Base plate of a wheeled waiter robot; everything else mounts on it. Datum: middle of the base, x sideways, y rearward, mm.

- Drive mounts, below: M6 at (±84, −208), (±130, −208), (±84, −114); upright 5 mm dowels at (±107, −208), (±84, −134), held by this part alone.
- Column foot, above, tapped M6: (±40, −24), (±40, 14).
- M5 screws: castor rocker (±16, 104), (±16, 188); sensor carrier (±62, −181), (±62, 39); shell (±204, −60), (±204, 0), (±46, 205); battery box (±60, 119), (±60, 165); earth (−70, 85).
- 25 mm battery straps pass at x ±90.5, y 96 and 188.
- Cable bushes for 20 mm holes: (±119, 60), (0, 45).
- Room: a round-cornered shell, 560 wide inside, y −230 to 230.
- Drive wheels, below, x ±155 to ±180: together 420 N up at y −168.
- Indoors, wet cleaning. 300 a year.

Most neighbours need a thread in this plate, so thread depth sets the thickness. 6 mm of S235 gives M5 seven turns and M6 six, with no nuts to hold under a closed base. Strength is no issue: at the front row of column holes the bending is 420 × 144 = 60 N m on about 321 mm of width, or 31 MPa.

It is a flat laser blank, 434 × 435 with 80 mm rear corners to sit inside the shell, then tapped and powder coated. The earth screw's seat has to stay bare, and all threads and dowel seats are plugged for the coating: 0.06 to 0.1 mm of powder on their walls would jam screws and dowels. The straps get 34 × 6 slots.

The dowels stand over open holes with nothing else to keep them in, so their seats are reamed to 4.98 for a press fit. Three windows take out about 1.1 kg. The front corners are cut away over the wheels.

CAD program (FreeCAD, mm):

```python
"""Chassis."""

import FreeCAD as App
import Part
from FreeCAD import Vector

SIDES = (1, -1)  # left, right
CLEAR = {3: 3.4, 4: 4.5, 5: 5.5, 6: 6.6, 8: 9}  # clearance holes, ISO 273 medium
FRONT_BLOCK_SCREWS, REAR_BLOCK_SCREW = ((204, -60), (204, 0)), (46, 205)
COLUMN_Y = -5
FOOT_HOLES = (80, 38)
CHASSIS_T, CHASSIS_X, CHASSIS_Y, CHASSIS_R = 6, 217, (-220, 215), 80
CHASSIS_WINDOWS, WHEEL_NOTCH = [(0, -135, 96, 140), (155, -25, 50, 100), (-155, -25, 50, 100)], (152, 74)  # the notch's x, and its end behind the axle
ROCKER = (362, 70, 12)
ROCKER_Y = 146
ROCKER_BUSH = (15, 1, 10, 9, 8.05)
ROCKER_PLAY = 0.1
ROCKER_BLOCK, ROCKER_BLOCK_PITCH = (50, 12, 25), 32
BATTERY = (181, 77, 167)
BATTERY_Y = 142
BOX_T = 2
BOX_HOLES = (120, 46)
CUSHION = (60, 20, 2.6)  # 4 mm foam, squeezed by a third, takes up the batteries' tolerance
STRAP_SLOT = (34, 6)
EARTH = (-70, 85)
BUSHES, BUSH_HOLE = [(119, 60), (-119, 60), (0, 45)], 20  # for the leads of both drives and of the floor sensors, with their plugs
CARRIER_Y = (-220, 78)
CARRIER_HOLES = (124, 220)
AXLE_Y = -168
MOUNT_SCREWS, MOUNT_DOWELS = ((84, -208), (130, -208), (84, -114)), ((107, -208), (84, -134))
MOUNT_DOWEL_SEAT = 4.98  # reamed H7 in the chassis, so that the m6 dowels are 0.012 to 0.032 tight
ROCKER_SEAT = ROCKER[1] / 2 + ROCKER_PLAY + ROCKER_BUSH[1]  # from the rocker's middle to each block
BOX = (2 * BATTERY[0] + 2 * CUSHION[2], BATTERY[1] + 2 * CUSHION[2])
CARRIER_MID = sum(CARRIER_Y) / 2


def corners(w, h, x=0, y=0):
    return [(x + i * w / 2, y + j * h / 2) for i in (-1, 1) for j in (-1, 1)]


def both(points):
    return [(side * x, y) for x, y in points for side in SIDES]


def rounded_plate(w, h, r, x, y):
    box = Part.makeBox(w, h, CHASSIS_T, Vector(x - w / 2, y - h / 2, 0))
    return box.makeFillet(r, [e for e in box.Edges if e.BoundBox.ZLength > CHASSIS_T / 2])


def slot(w, h, x, y):
    r = h / 2
    a = w / 2 - r
    wire = Part.Wire([
        Part.LineSegment(Vector(x - a, y - r, 0), Vector(x + a, y - r, 0)).toShape(),
        Part.Arc(Vector(x + a, y - r, 0), Vector(x + a + r, y, 0), Vector(x + a, y + r, 0)).toShape(),
        Part.LineSegment(Vector(x + a, y + r, 0), Vector(x - a, y + r, 0)).toShape(),
        Part.Arc(Vector(x - a, y + r, 0), Vector(x - a - r, y, 0), Vector(x - a, y - r, 0)).toShape(),
    ])
    return Part.Face(wire).extrude(Vector(0, 0, CHASSIS_T))


ROCKER_SCREWS = corners(ROCKER_BLOCK_PITCH, 2 * ROCKER_SEAT + ROCKER_BLOCK[1], 0, ROCKER_Y)
HEM_SCREWS, REAR_BLOCK_SCREWS = both(FRONT_BLOCK_SCREWS), both([REAR_BLOCK_SCREW])
CARRIER_SCREWS = corners(*CARRIER_HOLES, 0, CARRIER_MID)
CHASSIS_TAPS = {5: CARRIER_SCREWS + HEM_SCREWS + REAR_BLOCK_SCREWS + corners(*BOX_HOLES, 0, BATTERY_Y) + [EARTH] + ROCKER_SCREWS, 6: both(MOUNT_SCREWS)}

chassis = rounded_plate(2 * CHASSIS_X, CHASSIS_Y[1] - CHASSIS_Y[0], CHASSIS_R, 0, sum(CHASSIS_Y) / 2)

cuts = []
for x, y in both([(WHEEL_NOTCH[0] + 100, AXLE_Y + WHEEL_NOTCH[1] - 100)]):
    cuts.append(rounded_plate(200, 200, 6, x, y))
for x, y, w, h in CHASSIS_WINDOWS:
    cuts.append(rounded_plate(w, h, 10, x, y))
for x, y in corners(BATTERY[0], BOX[1] + 2 * BOX_T + STRAP_SLOT[1], 0, BATTERY_Y):
    cuts.append(slot(*STRAP_SLOT, x, y))
for d, places in ((CLEAR[6], corners(*FOOT_HOLES, 0, COLUMN_Y)), (BUSH_HOLE, BUSHES), (MOUNT_DOWEL_SEAT, both(MOUNT_DOWELS)), *CHASSIS_TAPS.items()):
    for x, y in places:
        cuts.append(Part.makeCylinder(d / 2, CHASSIS_T, Vector(x, y, 0)))

result = chassis.cut(cuts)
Part.show(result)
```
